A drawing toy lifts its pen by rocking both arm motors together. This part carries them. Datum: middle of the hinge axis; x along it, y rearward, z up; mm.

- Hinge: two 3 mm pins that turn in forks at x ±41.75 to ±44.25.
- Steppers: upright shafts at (±19, 25); cans 24 across at (±19, 18); ears' undersides at z 7.2, holes 31 apart along x. Wire boxes, 14.6 wide, reach y 3.
- Links on the shafts run outward, undersides at z 14.2, swinging 45° forward and 25° back. 10 N up or down on the arm, 82.5 out along the link and 51.5 to its front.
- Cover above the links: underside z 20.1, holes at (±22, -2.5), (0, 24.3).
- Servo: axis along x at y 38.5, z -0.3; case 12.2 x 22.8, upright, centred at z 5; ears' inner face x -1.1, holes 27.8 apart.
- Spring: bore 4.8, pushes up 6 N at (0, -24), z 5. A peg on the body stands in it, top at z 1.1, and stops the frame when it tips 2.2° forward.
- Ahead of y -8.5 only a slot 13 wide is free.
- Leads must flex only at the hinge.
- 100,000 a year.

The frame has to keep two motors, a servo and a hinge in line, and take a child's press on the arms. A single ABS moulding sets all these positions in one tool, with nothing to adjust.

Its deck is 2.2 mm thick, with skirts and ribs up to 8.5 mm deep underneath for stiffness. The motors hang in 24.4 mm openings, screwed into posts. The hinge pins are pressed 7.9 mm deep into 2.95 mm bores, which grip them over about 2 mm in the skirt and 2 mm in the lug behind it, so they turn in the forks and not in the frame.

A press of 10 N, 82.5 mm out along the link, would load the motor's shaft and bush with 825 N mm. A curved rail, 21.4 mm from each shaft and 0.3 mm under the link, takes most of it: 10 x 82.5/21.4 = 39 N. The rail ends 12° back, so past about 21° back it meets only the link's rounded flank, and helps late. When the arm is lifted with 10 N, the rail doesn't help at all: the shaft and the cover must then take the whole 825 N mm, which is still to be tried on the first mouldings. The twist of 515 N mm is left mainly to the shaft and the link's second bearing in the cover. Three posts carry the cover.

The servo slides from behind into a forked bulkhead 4.2 mm thick, and is screwed through its ears. A tongue 10 mm wide reaches forward to the spring and has a peg for it. Forked clips hold the leads to the deck. Two side slides form the hinge bores and the servo's fork.

The part in CadQuery (millimetres):

```python
"""Motor frame. Its origin lies 38 mm below the middle of the hinge axis."""

import math
import cadquery as cq

RIB_DRAFT = 0.6  # degrees, on ribs, posts and bores
PLATE = 2.2  # decks, covers and straps inside
RIB = 1.4
LEAD_IN = 0.4
ARM_Z = 55  # middle of the upper arms
SHOULDER_X, SHOULDER_Y = 19, 25
BAR_T = 5.6
LINK_PLAY = 0.3
MOTOR_Z = 46  # face of the ears
CAN_D = 24
CAN_OFFSET = 7
MOTOR_EAR_PITCH = 31
MOTOR_EAR_T = 0.8
WIRE_BOX_W, WIRE_BOX_OUT = 14.6, 15
HINGE_Z = 38
HINGE_D = 3
HINGE_X = 33.4
HINGE_TIGHT = 0.05
FRAME_X, FRAME_FRONT, FRAME_REAR, SKIRT_H = 41.3, -6, 32.1, 8.5
RAIL_R, RAIL_ANGLES = 21.4, (-55, 12)  # backs the inner links when a hand presses on the arms
COVER_POSTS = [(-22, -2.5), (22, -2.5), (0, 24.3)]
SERVO_AT = (-1.1, 38.5, 37.7)  # where its axis meets the underside of its ears
SERVO_L = 22.8
SERVO_W = 12.2
SERVO_HOLES = 27.8
SERVO_AXIS = 6.1
BULKHEAD_T, BULKHEAD_FRONT = 4.2, 28.5
SPRING_Y = -24
SPRING_D = 6
SPRING_WIRE = 0.6
SPRING_PEG_H = 3
TONGUE_W = 10
LEADS = {"cell": {"GND": "black", "TEMP": "white", "VCELL": "red"}, "power": {"VBAT": "red", "GND": "black"}, "speaker": {"SPEAKER_P": "red", "SPEAKER_N": "black"},
         "servo": {"GND": "brown", "VSERVO": "red", "SERVO_PULSE": "orange"}, "motor": {"VBAT": "red", "COIL4": "orange", "COIL3": "yellow", "COIL2": "pink", "COIL1": "blue"},
         "buttons": {"GND": "black", "REPEAT_KEY": "grey", "DRAW_KEY": "grey", "POWER_KEY": "grey"},
         "reader": {"+3V3": "red", **dict.fromkeys(("BIT1", "BIT2", "BIT3", "BIT4", "GROUP_A", "GROUP_B"), "grey"), "GND": "black"}}
WIRE_D = 1.1
CLIP_SLOT, CLIP_W, CLIP_MOUTH = 1, 4.6, 1.5  # a lead's wires are pressed into the slot, one on the other
MOTOR_CLIP, SERVO_CLIPS = (SHOULDER_X, FRAME_FRONT + 1, 30.5), [(-34, 25, 31), (-28, FRAME_FRONT + 1, 31)]  # on the frame, so that the leads flex only at its hinge
BIG_SCREW = (2.9, 9.5, 2.3, 3.2, 6.2)
SMALL_SCREW = (2.2, 6.5, 1.75, 2.5, 4.8)
SERVO_SCREW = (1.9, 6.5, 1.5, 2, 4.2)
CAN_Y = SHOULDER_Y - CAN_OFFSET
DECK_TOP = MOTOR_Z - MOTOR_EAR_T
DECK_Z = DECK_TOP - PLATE
MOTOR_SCREWS = [(s * SHOULDER_X + t * MOTOR_EAR_PITCH / 2, CAN_Y) for s in (-1, 1) for t in (-1, 1)]
COVER_Z = ARM_Z + BAR_T / 2 + LINK_PLAY
SERVO_MID_Z = SERVO_AT[2] + SERVO_L / 2 - SERVO_AXIS
SERVO_SCREW_Z = [SERVO_MID_Z + s * SERVO_HOLES / 2 for s in (-1, 1)]


def lean(height, angle=RIB_DRAFT):
    """What a drafted face gains over that height."""
    return abs(height) * math.tan(math.radians(angle))


def round_post(places, root, tip, d, draft=RIB_DRAFT):
    """Upright round posts or holes, d across at the tip and wider at the root."""
    way = math.copysign(1, tip - root)
    cone = cq.Solid.makeCone(d / 2 + lean(tip - root, draft), d / 2, abs(tip - root), cq.Vector(0, 0, 0), cq.Vector(0, 0, way))
    return cq.Workplane("XY", origin=(0, 0, root)).pushPoints(places).eachpoint(lambda loc: cone.moved(loc), True)


def block(centre, size, root, tip, plane="XY"):
    """A rib, pad or pocket along the plane's normal, of that size at the tip and larger at the root."""
    gain, way = lean(tip - root), math.copysign(1, tip - root)
    named = cq.Plane.named(plane)
    base = cq.Plane(named.toWorldCoords((*centre, root)), named.xDir, named.zDir * way)
    return cq.Workplane(base).rect(size[0] + 2 * gain, size[1] + 2 * gain).extrude(abs(tip - root), taper=RIB_DRAFT)


def rib(a, b, root, tip, thick=RIB):
    """A drafted rib from a to b, along X or Y."""
    size = [abs(q - p) or thick for p, q in zip(a, b)]
    return block(((a[0] + b[0]) / 2, (a[1] + b[1]) / 2), size, root, tip)


def bore(y, z, mouth, floor, d, lead_in=LEAD_IN):
    """A cored hole along X with a lead-in at the mouth."""
    depth = floor - mouth
    profile = [(0, 0), (0, d / 2 + lead_in), (math.copysign(lead_in, depth), d / 2), (depth, d / 2), (depth, 0)]
    return cq.Workplane("XY", origin=(mouth, y, z)).polyline(profile).close().revolve(360, (0, 0, 0), (1, 0, 0))


def pilot(places, mouth, floor, screw):
    """Drafted holes for tapping screws, of the screw's pilot size in the middle of its grip."""
    holes = round_post(places, mouth, floor, screw[2] - 2 * lean(abs(floor - mouth) - screw[0]))
    return holes.add(round_post(places, mouth, mouth + math.copysign(LEAD_IN, floor - mouth), screw[2], 45))


def open_slot(place, wide, mouth, floor, flare, through=4):
    """A drafted slot with a flared mouth, cut along Y across a rib."""
    way, half = math.copysign(1, mouth - floor), wide / 2 + lean(mouth - floor)
    side = [(wide / 2, floor), (half, mouth - way * 2 * flare), (half + flare, mouth)]
    return (
        cq.Workplane("XZ", origin=(*place, 0))
        .polyline(side + [(-x, z) for x, z in side[::-1]])
        .close()
        .extrude(through / 2, both=True)
    )


def wire_clip(at, root, name):
    """A forked rib that grows from the height "root" and grips that lead."""
    way, half = math.copysign(1, at[2] - root), len(LEADS[name]) * WIRE_D / 2
    mouth = at[2] + way * (half + CLIP_MOUTH)
    return block(at[:2], (CLIP_W, RIB), root, mouth).cut(open_slot(at[:2], CLIP_SLOT, mouth, at[2] - way * half, 0.5))


skirt, rear = DECK_Z - SKIRT_H, SERVO_AT[1] + SERVO_W / 2 - 1
bulkhead = (SERVO_AT[0] - BULKHEAD_T / 2, (BULKHEAD_FRONT + rear) / 2)

# Deck, with a tongue for the return spring
tongue = (
    cq.Workplane("XY", origin=(0, (SPRING_Y + FRAME_FRONT) / 2, DECK_Z))
    .slot2D(FRAME_FRONT - SPRING_Y + TONGUE_W, TONGUE_W, 90)
    .extrude(PLATE)
)
frame = (
    cq.Workplane("XY", origin=(0, (FRAME_FRONT + FRAME_REAR) / 2, DECK_Z))
    .rect(2 * FRAME_X, FRAME_REAR - FRAME_FRONT)
    .extrude(PLATE)
    .edges("|Z and >Y")
    .chamfer(2)
    .union(tongue)
    .union(rib((0, SPRING_Y), (0, 12), DECK_TOP, DECK_TOP + 4))
    .union(round_post([(0, SPRING_Y)], DECK_Z, DECK_Z - SPRING_PEG_H, SPRING_D - 2 * SPRING_WIRE - 1, 5))
)

# Skirts, hinge lugs and screw bosses under the deck
frame = (
    frame.union(rib((1 - FRAME_X, FRAME_FRONT + 1), (FRAME_X - 1, FRAME_FRONT + 1), DECK_Z, skirt + 2))
    .union(rib((0, FRAME_FRONT + 1), (0, CAN_Y), DECK_Z, skirt + 2))
    .union(rib((bulkhead[0], CAN_Y), (bulkhead[0], BULKHEAD_FRONT + 1), DECK_Z, skirt + 2))
)
for side in (-1, 1):
    frame = (
        frame.union(rib((side * (FRAME_X - 1.2), FRAME_FRONT + 0.2), (side * (FRAME_X - 1.2), SHOULDER_Y + 3), DECK_Z, skirt, 2.1))
        .union(rib((side * (HINGE_X + 0.3), FRAME_FRONT + 1), (side * (HINGE_X + 0.3), 3.5), DECK_Z, skirt, 3.4))
        .union(rib((side * MOTOR_SCREWS[3][0], CAN_Y), (side * (FRAME_X - 1.2), CAN_Y), DECK_Z, skirt + 2))
    )
frame = frame.union(rib(MOTOR_SCREWS[1], MOTOR_SCREWS[2], DECK_Z, skirt + 1.5, 3))
frame = frame.union(round_post(MOTOR_SCREWS, DECK_Z, skirt + 1, BIG_SCREW[4] - 0.4))

# Clips for the leads
for side in (-1, 1):
    frame = frame.union(wire_clip((side * MOTOR_CLIP[0], *MOTOR_CLIP[1:]), DECK_Z, "motor"))
for clip in SERVO_CLIPS:
    frame = frame.union(wire_clip(clip, DECK_Z, "servo"))

# Rails under the inner links, and posts for the cover
rail_h = ARM_Z - BAR_T / 2 - LINK_PLAY - DECK_TOP
rail_sweep = RAIL_ANGLES[1] - RAIL_ANGLES[0]
root_half = (RIB + 0.2) / 2
tip_half = root_half - lean(rail_h)
rail_end = cq.Workplane(
    obj=cq.Solid.makeCone(root_half, tip_half, rail_h, cq.Vector(RAIL_R, 0, DECK_TOP), cq.Vector(0, 0, 1), 180)
)
rail = (
    cq.Workplane("XZ", origin=(0, 0, DECK_TOP))
    .polyline([(RAIL_R - root_half, 0), (RAIL_R + root_half, 0), (RAIL_R + tip_half, rail_h), (RAIL_R - tip_half, rail_h)])
    .close()
    .revolve(rail_sweep, (0, 0, 0), (0, 1, 0))
    .union(rail_end.rotate((0, 0, 0), (0, 0, 1), rail_sweep))
    .union(rail_end.rotate((RAIL_R, 0, 0), (RAIL_R, 0, 1), 180))
    .rotate((0, 0, 0), (0, 0, 1), RAIL_ANGLES[0])
    .translate((SHOULDER_X, SHOULDER_Y, 0))
)
frame = frame.union(rail).union(rail.mirror("YZ"))
frame = frame.union(round_post(COVER_POSTS, DECK_TOP, COVER_Z, SMALL_SCREW[4]))

# Forked bulkhead that the servo slides into
size = (BULKHEAD_T - 0.3, rear - BULKHEAD_FRONT - 0.4)
frame = (
    frame.union(block(bulkhead, size, SERVO_MID_Z + 1.2, SERVO_SCREW_Z[1] + 2.8))
    .union(block(bulkhead, size, SERVO_MID_Z + 1.2, SERVO_SCREW_Z[0] - 2.8))
    .cut(block((SERVO_AT[1] + 2, SERVO_MID_Z), (SERVO_W + 4.3, SERVO_L + 0.3), SERVO_AT[0] + 0.3, SERVO_AT[0] - BULKHEAD_T - 0.3, "YZ"))
)
for z in SERVO_SCREW_Z:
    frame = frame.cut(bore(SERVO_AT[1], z, SERVO_AT[0], SERVO_AT[0] - BULKHEAD_T - 0.3, SERVO_SCREW[2], 0.3))

# Openings for the motors; pilot and hinge holes
for side in (-1, 1):
    frame = (
        frame.cut(round_post([(side * SHOULDER_X, CAN_Y)], skirt, DECK_TOP, CAN_D + 0.4))
        .cut(block((side * SHOULDER_X, CAN_Y - WIRE_BOX_OUT / 2), (WIRE_BOX_W + 0.6, WIRE_BOX_OUT + 0.6), DECK_Z, DECK_TOP))
        .cut(bore(0, HINGE_Z, side * FRAME_X, side * HINGE_X, HINGE_D - HINGE_TIGHT))
    )
frame = frame.cut(pilot(MOTOR_SCREWS, DECK_TOP, skirt, BIG_SCREW))
frame = frame.cut(pilot(COVER_POSTS, COVER_Z, DECK_TOP, SMALL_SCREW))

result = frame
```
